This is the crank arm of a hand coffee grinder, which folds down the side of the mill for packing. Its pivot, a 3.5 mm pin, lies 30 mm behind the crank's axis, and the knob's spindle stands 118 mm in front of it. The ears that hold the pin are 12.1 mm apart inside, with a 0.55 mm washer on each side. When open, the arm rests on a lug 50 to 51 mm from the pivot, 8.5 mm wide, with its top 3.5 mm above the pivot and its upper corners rounded to 1.5 mm; the lug also drives it sideways. The spindle has a 4 mm tail, riveted through the arm. After swinging 271 degrees over the top, the arm must pass the lid's rim, 5 mm from the pivot's line. A jam puts 34 N sideways on the knob, up to 27.5 mm above the arm. Expect rain and wet hands. Quantity: 30,000 a year.

An inverted channel suits this arm: it straddles the lug, and its sides become the hinge's ears. It is 11 mm wide, 4.5 mm deep and bent from 1 mm sheet. The web's top lies 4.5 mm above the pivot, so the folded arm clears the lid's rim by up to 0.5 mm.

Side bending is mild, but an open channel is weak in twist. A push at the knob's top gives 34 x 28 = 950 N mm, and with a torsion constant of 5.4 mm⁴ that is about 175 MPa of shear. Annealed stainless would take a set, so the arm is 420, stamped soft in a progressive die and then hardened and polished.

Below the pin the ears are rounded to 3.75 mm radius. The pin holes are 3.7 mm and the spindle's 4.2 mm, 148 mm away. They lie close to the bends, so they are drilled after forming.

The part in CadQuery (millimetres):

```python
"""Arm."""

import cadquery as cq

CRANK_R = 118
SHEET = 1
BEND_R = 1.5
CORNER_R = 1
ARM_W = 11
ARM_H = 4.5
ARM_TIP = 6.5
PIVOT_X, PIVOT_DROP, EAR_D = -30, 4.5, 7.5  # the pivot lies beyond the lid's rim, and drops below the arm's top
PIN_D = 3.5
RIVET_PLAY = 0.2
SPINDLE_HOLE = 4.2
EAR_R, BEND_OUT = EAR_D / 2, BEND_R + SHEET
ARM_L = CRANK_R - PIVOT_X
PIN_HOLE = PIN_D + RIVET_PLAY


def channel(length, width, height):
    """A U bent from sheet, along x, its back on top."""
    return (
        cq.Workplane("XY")
        .box(length, width, height, centered=(True, True, False))
        .edges("|X and >Z")
        .fillet(BEND_OUT)
        .faces("<Z or <X or >X")
        .shell(-SHEET)
    )


def arm_side():
    """Side view of the arm, about its pivot, as a block wider than the arm."""
    under, tip = PIVOT_DROP - ARM_H, ARM_L + ARM_TIP
    corners = cq.selectors.NearestToPointSelector((tip, 0, under)) + cq.selectors.NearestToPointSelector(
        (EAR_R, 0, under)
    )
    return (
        cq.Workplane("XZ")
        .moveTo(-EAR_R, under)
        .threePointArc((0, -EAR_R), (EAR_R, under))
        .lineTo(tip, under)
        .lineTo(tip, PIVOT_DROP)
        .lineTo(-EAR_R, PIVOT_DROP)
        .close()
        .extrude(ARM_W, both=True)
        .edges("|Y")
        .edges(corners)
        .fillet(CORNER_R)
    )


arm = (
    channel(2 * (ARM_L + ARM_TIP), ARM_W, PIVOT_DROP + EAR_D)
    .translate((0, 0, -EAR_D))
    .intersect(arm_side())
)
arm = arm.faces(">Y").workplane(origin=(0, 0, 0)).hole(PIN_HOLE)
arm = arm.faces(">Z").workplane(origin=(ARM_L, 0, 0)).hole(SPINDLE_HOLE)

result = arm
```
